Design the seat for a positioning antenna on a vehicle's 40 mm square steel crossbar, where branches may press on it with 100 N. The antenna is a dome 84 mm across that weighs 130 g; its centre lies 35 mm behind the bar's centreline, its two M4 threads are 22 mm either side of that centre and 12 mm further back, and its cable enters the bar by a 10 mm hole on the centreline, straight ahead of it. An equipment box stands 45 mm to the left of the antenna's centre, and 200 seats are needed a year, painted together with the bar.

Most of the dome hangs behind the bar, so the seat is a plate that lies on the bar's top and reaches back from it. I cut it from 2 mm S235, which welds to the bar. It is 88 mm wide and stays 1 mm clear of the box. The dome's rim reaches 57 mm behind the bar: 100 N there bends the plate with 5.7 N m on 59 mm³, or 97 MPa.

At one side a tab, 28 mm wide, folds 36 mm down the bar's front. It sets the plate square before welding, and gives the weld a second face, so a branch can't peel the plate off.

A 10 mm hole lies over the bar's own, and the cable drops straight in beneath the dome. Two holes of 4.5 mm take the screws from below, where they are reached behind the bar.

The model, in CadQuery:

```python
"""Dome bracket. Lies on the crossbar beside the box, with a tab down the bar's front; its origin is ahead of the dome's middle, over the bar's."""

import cadquery as cq

HULL_T = 2
TUBE = 40
BOX_X = (195, 480)
DOME_AT = (150, 35)
DOME_SCREWS = [(-22, 12), (22, 12)]
CLEAR = {3: 3.2, 4: 4.5, 5: 5.5, 6: 6.6, 8: 9, 10: 11, 12: 13.5}


def shifted(spots, by):
    return [(x + by[0], y + by[1]) for x, y in spots]


BAR_TOP_HOLE_D = 10

t, front, reach = HULL_T, -TUBE / 2, BOX_X[0] - DOME_AT[0] - 1

tab = (
    cq.Workplane("YZ", origin=(reach - 14, 0, 0))
    .moveTo(front, 4 - TUBE)
    .lineTo(front, -t)
    .tangentArcPoint((t, t))
    .lineTo(0, 0)
    .lineTo(0, t)
    .lineTo(front + t, t)
    .tangentArcPoint((-2 * t, -2 * t))
    .lineTo(front - t, 4 - TUBE)
    .close()
    .extrude(14, both=True)
)

plate = (
    cq.Workplane("XY", origin=(0, front + 5, 0))
    .box(2 * reach, DOME_AT[1] + 50, t, centered=(True, False, False))
    .edges("|Z")
    .fillet(0.5)
    .faces(">Z")
    .workplane(origin=(0, 0, t))
    .pushPoints(shifted(DOME_SCREWS, (0, DOME_AT[1])))
    .hole(CLEAR[4])
    .pushPoints([(0, 0)])
    .hole(BAR_TOP_HOLE_D)
)

result = plate.union(tab)
```
